The top 8.3 mm of a cooler's fin tower does two jobs: it cools, and it holds the bush that the fan's cover is screwed to.

Take x from the cooler's centre along the air, y across, and z from the processor's lid. The space runs from z = 131.4, on top of the main fins, to the cover's flat underside at 139.7. Eight upright 6 mm heat pipes pass right through at (45, ±9), (39, ±20.5), (39, ±32) and (39, ±43.5); keep them under 180 °C in assembly. The steel bush, 11 across with a 13.5 rim below the fins, stands at (33, 0). In a 25 g shock it pulls up with about 40 N.

Fan and cover lift out inside x = 17. Two fan screw heads, 7.5 across, reach x = 18.6 at y = ±52.5, z = 135.2. A driver 11 across comes down at (53.5, ±26). The room ends at x = 67, y = ±67. Yearly need: 40,000.

Six fins of 0.3 mm aluminium 1050 at 1.6 pitch make 5 x 1.6 + 0.3 = 8.3 mm. The top fin has no flanges or collars standing up, so the cover lies on a flat sheet.

The inner edge is at x = 17.5, but beyond y = ±47.5 it steps back to 20 and clears the screw heads by about 1.4. The outer edge has a notch for each driver.

The bush sits in a collared hole of 11.1 and is soldered to the whole stack. Its rim bears under the lowest fin, so a pull doesn't rest on solder alone. Pipe seats of 6.1 also leave 0.05 all round. Every collar is a keyhole with a 4 mm small end, down which a needle lays low-melting paste.

A progressive die stamps the fins and locks them by flanges at the edges; nickel plating lets solder wet them.

The part in CadQuery (millimetres):

```python
"""Upper fins. Here z counts from the lowest fin's underside, which is 131.4 above the processor's lid."""

import math

import cadquery as cq

PIPE_D = 6
PIPES = [(45, 9, 22, 143.5, 1), (39, 20.5, 23, 143.5, -1), (39, 32, 25, 145, 1), (39, 43.5, 27.5, 142.5, -1)]
SOLDER_GAP = 0.05
SEAT_D = PIPE_D + 2 * SOLDER_GAP
FIN_T = 0.3
FIN_PITCH = 1.6
UPPER_FINS = 6
OUT_X, IN_X, SIDE_Y, RECESS_X, BAY_X = 60, 17.5, 60, 57.5, 47.5
UPPER_IN_X = 20  # the upper fins stand back from the fan screws
NOSE = [(RECESS_X, 7.5, 2), (OUT_X, 13.5, 2), (OUT_X, 19.5, 0.5), (BAY_X, 17, 4)]
SHOULDER = [(BAY_X, 34, 3), (OUT_X, 38.5, 1), (OUT_X, 47, 0.5), (RECESS_X, 48.5, 0.5), (OUT_X, 53, 1),
            (OUT_X, SIDE_Y, 0.5), (46.5, SIDE_Y, 0.5), (48.5, 55.5, 0.6), (41.5, SIDE_Y, 3), (36, SIDE_Y, 3)]
INNER_HOOK = [(29, 55.5, 0.6), (31, SIDE_Y, 0.5)]
LOCK_W, LOCK_GAP, SIDE_LOCKS = 7, 0.8, (24, 53.5)  # two flanges a lock; the fin die folds the hook between them, drawn as a gap
PASTE_D, PASTE_IN = 4, 0.4  # each collar is a keyhole: a needle lays solder paste down its small end, which is wide enough to draw the collar round
ANCHOR_X = 33
ANCHOR_D = 11
WING_Y = 47.5


def both_sides(corners):
    """A whole outline from its half at +y."""
    return [(x, -y, r) for x, y, r in reversed(corners)] + corners


def pipe_holes(pipes):
    return [(x, side * y) for x, y, *_ in pipes for side in (1, -1)]


def rounded(corners):
    """The closed outline through corners (x, y, radius)."""
    points = [cq.Vector(x, y) for x, y, _ in corners]
    arcs = []
    for i, (_, _, r) in enumerate(corners):
        p = points[i]
        back = (points[i - 1] - p).normalized()
        ahead = (points[(i + 1) % len(points)] - p).normalized()
        half = back.getAngle(ahead) / 2
        reach = r / math.tan(half)
        middle = p + (back + ahead).normalized() * (r / math.sin(half) - r)
        arcs.append([v.toTuple()[:2] for v in (p + back * reach, middle, p + ahead * reach)])
    outline = cq.Workplane("XY").moveTo(*arcs[-1][2])
    for start, middle, end in arcs:
        outline = outline.lineTo(*start).threePointArc(middle, end)
    return outline.close()


def lock(x, y, along):
    """The two flanges of a lock at (x, y), on an edge that runs along (dx, dy)."""
    return [[(x + along[0] * s * d / 2, y + along[1] * s * d / 2) for d in (LOCK_GAP, LOCK_W)] for s in (1, -1)]


NOSE_LOCK = lock(RECESS_X, 0, (0, 1))
ALL_LOCKS = NOSE_LOCK + [f for x in SIDE_LOCKS for y in (SIDE_Y, -SIDE_Y) for f in lock(x, y, (1, 0))]
UPPER_FIN = both_sides(NOSE + SHOULDER + INNER_HOOK + [(UPPER_IN_X, SIDE_Y, 0.2), (UPPER_IN_X, WING_Y, 0.5), (IN_X, WING_Y, 0.5)])


def collars(pipes):
    return [(at, SEAT_D) for at in pipe_holes(pipes)]


def keyhole(at, d, height, wall=0):
    return (
        cq.Workplane("XY", origin=(at[0], at[1], 0))
        .circle(d / 2 + wall)
        .extrude(height)
        .moveTo(PASTE_IN - d / 2, 0)
        .circle(PASTE_D / 2 + wall)
        .extrude(height)
    )


UPPER_STACK = dict(outline=UPPER_FIN, count=UPPER_FINS, flanges=ALL_LOCKS,
                   holes=collars(PIPES) + [((ANCHOR_X, 0), ANCHOR_D + 2 * SOLDER_GAP)])


def fin_stack(outline, count, flanges, holes):
    """Zipped fins: flanges and collars reach the next fin."""
    height = (count - 1) * FIN_PITCH + FIN_T
    blank = rounded(outline).extrude(height)
    for at, d in holes:
        blank = blank.cut(keyhole(at, d, height))

    # level sheets, joined by the flanges and collars
    layers = (
        cq.Workplane("XY")
        .pushPoints([(0, 0, i * FIN_PITCH) for i in range(count)])
        .box(4 * OUT_X, 4 * SIDE_Y, FIN_T, centered=(True, True, False))
    )
    for (x0, y0), (x1, y1) in flanges:
        layers = layers.union(
            cq.Workplane("XY")
            .center((x0 + x1) / 2, (y0 + y1) / 2)
            .rect(abs(x1 - x0) or 2 * FIN_T, abs(y1 - y0) or 2 * FIN_T)
            .extrude(height)
        )
    for at, d in holes:
        layers = layers.union(keyhole(at, d, height, FIN_T))
    return blank.intersect(layers)


result = fin_stack(**UPPER_STACK)
```
